In a crawler's sealed drive room, an endless 05B-1 chain joins two sprockets of 23 mm pitch radius, 319 mm apart. Left alone, its lower run would hang 1.4 mm above the aluminium floor and scrape. This part carries that run, with the pins 12.4 mm above the floor over the middle 208 mm; the link plates are 7.1 mm high. The chain's centre line is 5.5 mm from the side wall. When the lower run pulls its peak of 955 N, it bears down with about 127 N at each end of the part. The room is dry and filled with nitrogen, and 40 are needed a year.

The plates' lower edges lie 12.4 − 3.55 = 8.9 mm above the floor, so the rail is 8.8 mm high. Acetal slides well on steel plates and spares the chain, and 40 a year are easily milled from strip.

At 9 mm wide it supports all four rows of plates and leaves 1 mm to the wall. At 200 mm long it stays inside the straight part of the run, so the chain leaves it freely toward each sprocket. The ends are rounded, and the top edge has a 0.5 mm chamfer.

Two M3 countersunk screws, 120 mm apart, hold it to the floor. Their heads lie 0.4 mm under the running face, so that much can wear away before steel meets steel. Each recess is 7.5 mm across, and the 15 mm long link plates bridge it.

The part in build123d (millimetres):

```python
"""Chain rail. Carries the chain's lower run clear of the floor."""

from build123d import *

LEAD = 0.5  # lead-in chamfer
CLEAR = {1.6: 1.8, 2: 2.4, 2.5: 2.9, 3: 3.4, 4: 4.5, 5: 5.5, 6: 6.6, 8: 8.5}
SUNK_HEAD = 2.24  # ISO 10642: the head is this many diameters across
RAIL_W, RAIL_L, RAIL_H, RAIL_SCREWS, RAIL_SINK = 9, 200, 8.8, 120, 0.4
DOWN = (Align.CENTER, Align.CENTER, Align.MAX)


def drilled(d, deep):
    """A hole that goes down from each current location."""
    Cylinder(d / 2, deep, align=DOWN, mode=Mode.SUBTRACT)


def countersunk(d, deep, under=0):
    """Clearance hole for an ISO 10642 screw whose head lies so far under the face."""
    drilled(CLEAR[d], deep)
    Cone(d / 2, SUNK_HEAD * d / 2 + under, (SUNK_HEAD - 1) * d / 2 + under, align=DOWN, mode=Mode.SUBTRACT)


RAIL_HOLES = [(0, j * RAIL_SCREWS / 2) for j in (-1, 1)]

with BuildPart() as rail:
    with BuildSketch():
        SlotOverall(RAIL_L, RAIL_W, rotation=90)
    extrude(amount=RAIL_H)
    chamfer(rail.faces().sort_by(Axis.Z)[-1].edges(), LEAD)
    with Locations(*[(x, y, RAIL_H) for x, y in RAIL_HOLES]):
        countersunk(3, RAIL_H, RAIL_SINK)  # the heads lie under the running face

result = rail.part
```
